We need the fixed foot of a small robot arm, 60 a year. It stands on a pedestal 180 mm across and holds the output of the arm's first joint. Heights count from the pedestal's face. The pedestal has four M8 threads on a 146 mm circle and two 6 mm dowels midway between them, which stand 10 mm proud. The joint's rim begins at 50 mm: 104 mm bore, 116 mm outside, 11 mm deep. Twelve M6 cone-point screws point inward through it, 5.5 mm above its edge, and it has a hole for a 3 mm dowel at a radius of 48.5 mm, midway between two of these screws and in line with one of the M8 threads. The joint must seat without rocking and come off for repair. Three cables pass up the middle, and a 109 mm plate with their sockets hangs below on three M3 screws on a 102 mm circle. The joint turns with up to 150 N m and tips with as much.

The joint above settles most of the shape. A neck 103.96 mm across enters the 104 mm rim, and a shoulder at 50 mm carries the rim's edge. To seat it without rocking, I cut twelve conical seats 0.25 mm nearer the shoulder than the screws. Tightening the screws then pulls rim and shoulder together. The neck's wall is 7 mm, and each seat leaves over 3 mm of it.

Below is a barrel of 114 mm with a 96 mm bore. Tipped with 150 N m it sees about 2 MPa, so strength does not decide the size. The flange is 165 mm across and 20 mm thick, with room for M8 heads beside the barrel.

The dowel holes are 0.05 mm over size, so the arm lifts off its dowels. Three M3 threads underneath hold the socket plate.

Everything that must run true is round, so I turn it from hollow 6061 bar, then drill.

The model, in CadQuery:

```python
"""Arm base."""

import math
import cadquery as cq

PITCH = 0.5  # M3
TAP_DRILL = 2.5
CLEAR = 9  # M8
COUNTERBORE = 15
CONE_TIP = 0.25  # ISO 4027: the flat of a cone point over thread diameter
SUNK = 0.3  # heads lie this far under a round face
LEAD_IN = 0.5
SLIP = 0.04  # play of a close pilot
BASE_D = 165
BASE_T = 20
BASE_CIRCLE = 146
BASE_DOWEL = 6
SOCKET_PLATE_CIRCLE = 102
SHOULDER_H = 122
NECK_PIN, NECK_PIN_L, NECK_PIN_PROUD = 3, 8, 3  # a dowel in each neck sets the link's angle
DRAW = 0.25  # a neck's conical seats lie this much nearer to its shoulder than the rim's screws, which so draw it home
BRANCH = 114
RING, FLOOR, RIM = 116, 61, 72
CUP, NECK_BORE = 104, 90
RADIAL, RADIAL_L, RADIALS, SEAT_DRILL = 6, 8, 12, 2
FLOAT = 0.3
NECK_L = RIM - FLOOR - FLOAT
RADIAL_Z = (RIM - FLOOR) / 2  # from the neck's shoulder
BASE_H = SHOULDER_H - RIM
TOP = BASE_H + NECK_L


def neck_seat():
    """For the point of a rim screw; its z points away from the neck's axis."""
    deep = RADIAL_L + SUNK + CONE_TIP * RADIAL / 2 + DRAW - (RING - CUP) / 2
    return (
        cq.Workplane("XZ")
        .polyline([
            (0, -deep - 0.5),
            (SEAT_DRILL / 2, -deep - 0.5),
            (SEAT_DRILL / 2, SEAT_DRILL / 2 - deep),
            (deep + 0.5, 0.5),
            (0, 0.5),
        ])
        .close()
        .revolve(360, (0, 0), (0, 1))
    )


bore_r, foot_r, base_r, neck_r = NECK_BORE / 2, NECK_BORE / 2 + 3, BASE_D / 2, (CUP - SLIP) / 2
base = (
    cq.Workplane("XZ")
    .polyline([
        (foot_r, LEAD_IN),
        (foot_r + LEAD_IN, 0),
        (base_r - LEAD_IN, 0),
        (base_r, LEAD_IN),
        (base_r, BASE_T - 1),
        (base_r - 1, BASE_T),
        (BRANCH / 2, BASE_T),
        (BRANCH / 2, BASE_H),
        (neck_r, BASE_H),
        (neck_r, TOP - LEAD_IN),
        (neck_r - LEAD_IN, TOP),
        (bore_r, TOP),
        (bore_r, BASE_H - 8),
        (foot_r, BASE_H - 11),
    ])
    .close()
    .revolve(360, (0, 0), (0, 1))
)

base = (
    base.copyWorkplane(cq.Workplane("XY", origin=(0, 0, BASE_T)))
    .polarArray(BASE_CIRCLE / 2, 0, 360, 4)
    .cboreHole(CLEAR, COUNTERBORE, 2, BASE_T)
)

# the arm lifts off its dowels
base = (
    base.copyWorkplane(cq.Workplane("XY"))
    .polarArray(BASE_CIRCLE / 2, 45, 360, 2)
    .circle((BASE_DOWEL + 0.05) / 2)
    .cutBlind(BASE_T)
)

# blind threads, with their core holes three pitches deeper
for diameter, depth in ((3, 7), (TAP_DRILL, 7 + 3 * PITCH)):
    base = (
        base.copyWorkplane(cq.Workplane("XY"))
        .polarArray(SOCKET_PLATE_CIRCLE / 2, 60, 360, 3)
        .circle(diameter / 2)
        .cutBlind(depth)
    )

seat = (
    neck_seat()
    .rotate((0, 0, 0), (0, 1, 0), 90)
    .translate((CUP / 2, 0, BASE_H + RADIAL_Z - DRAW))
)
for k in range(RADIALS):
    base = base.cut(seat.rotate((0, 0, 0), (0, 0, 1), 360 * (k + 0.5) / RADIALS))

base = (
    base.copyWorkplane(cq.Workplane("XY", origin=(0, 0, TOP)))
    .pushPoints([((CUP + NECK_BORE) / 4, 0)])
    .circle(NECK_PIN / 2)
    .cutBlind(-(NECK_PIN_L - NECK_PIN_PROUD))
)

result = base
```
